- Cross wall in the casing of a drum cooker. It carries the spindle on which the pot hangs.
- Datum: drum axis; rear face of this wall.
- Casing inside: 348 mm wide, round on top (radius 174), flat 203 below the axis, with lower corners of radius 99. The wall is fixed inside it.
- Spindle housing, from behind: 66 mm nose, 92 mm flange, four M6 on a 40 mm radius at 45°.
- Pot and food: 97 N, about 209 mm ahead. Peak turning torque is 18 N·m.
- Two terminal blocks on the front, 26 mm wide, each with two M4 screws 70 apart. Each is centred 102 mm out, on radii 30° above and 30° below horizontal, both on the cabinet's side.
- Cooling air from a fan behind, and cables, must get through.
- 600 a year.

The overhung pot puts 97 × 0.209 = 20 N·m into this wall. Across bolt rows 57 mm apart that is about 180 N a bolt, so the middle stays solid to a radius of 56 mm.

Outside it the wall must let air and cables pass. Six windows leave six spokes, which tie the hub to the casing on every side, and a rim 16 mm wide for the weld. The spokes are 26 mm wide, the width of the terminal blocks, and lie at 60° steps, so two of them fall exactly where the blocks go. Window corners at the spokes have 8 mm radii to spread the stress.

I choose 3 mm stainless 304: it welds to the casing and gives the M4 screws a thread of their own. It is laser-cut flat, with a 66.3 mm hole for the nose and 6.6 mm bolt holes; the block holes are tapped in a jig.

The part in OpenSCAD (millimetres):

```openscad
// Bulkhead. z runs along the drum's axis from this wall's rear face toward the pot,
// y points down to the casing's flat bottom, and x to the cabinet's side.

$fn = 96;

SKIN = 1;  // the casing's sheet
PLATE = 3;
PLAY = 0.3;  // of a pilot in a laser-cut hole
CLEAR_M6 = 6.6;  // clearance hole
SHROUD_R = 175;
SHROUD_FLAT = 204;
SHROUD_CORNER = 100;
BULKHEAD_RIM = 17;
BULKHEAD_HUB = 56;
SPOKE_W = 26;
WINDOW_FILLET = 8;
SPIN_NOSE_D = 66;
SPIN_BOLT_R = 40;
BLOCK_R = 102;
BLOCK_HOLES = 70;
BLOCK_SPOKES = [-60, -120];
BLOCK_SCREW_D = 4;  // M4
eps = 0.01;

// The casing's section: a round top, straight sides and a flat bottom.
module head_outline(inset) {
    corner = SHROUD_CORNER - inset;
    hull() {
        circle(SHROUD_R - inset, $fn = 360);
        for (side = [-1, 1])
            translate([side * (SHROUD_R - SHROUD_CORNER), SHROUD_FLAT - SHROUD_CORNER])
                circle(corner, $fn = 360);
    }
}

module windows() {
    offset(r = WINDOW_FILLET) offset(delta = -WINDOW_FILLET)
        difference() {
            head_outline(BULKHEAD_RIM);
            circle(BULKHEAD_HUB, $fn = 180);
            for (angle = [0, 60, 120])
                rotate(angle) square([SPOKE_W, 4 * SHROUD_R], center = true);
        }
}

module bulkhead() {
    difference() {
        linear_extrude(PLATE) head_outline(SKIN);

        translate([0, 0, -eps]) linear_extrude(PLATE + 2 * eps) {
            windows();
            circle(d = SPIN_NOSE_D + PLAY);
            for (angle = [45 : 90 : 315])
                rotate(angle) translate([SPIN_BOLT_R, 0]) circle(d = CLEAR_M6);
            for (angle = BLOCK_SPOKES, side = [-1, 1])
                rotate(angle) translate([0, BLOCK_R + side * BLOCK_HOLES / 2])
                    circle(d = BLOCK_SCREW_D);
        }
    }
}

bulkhead();
```
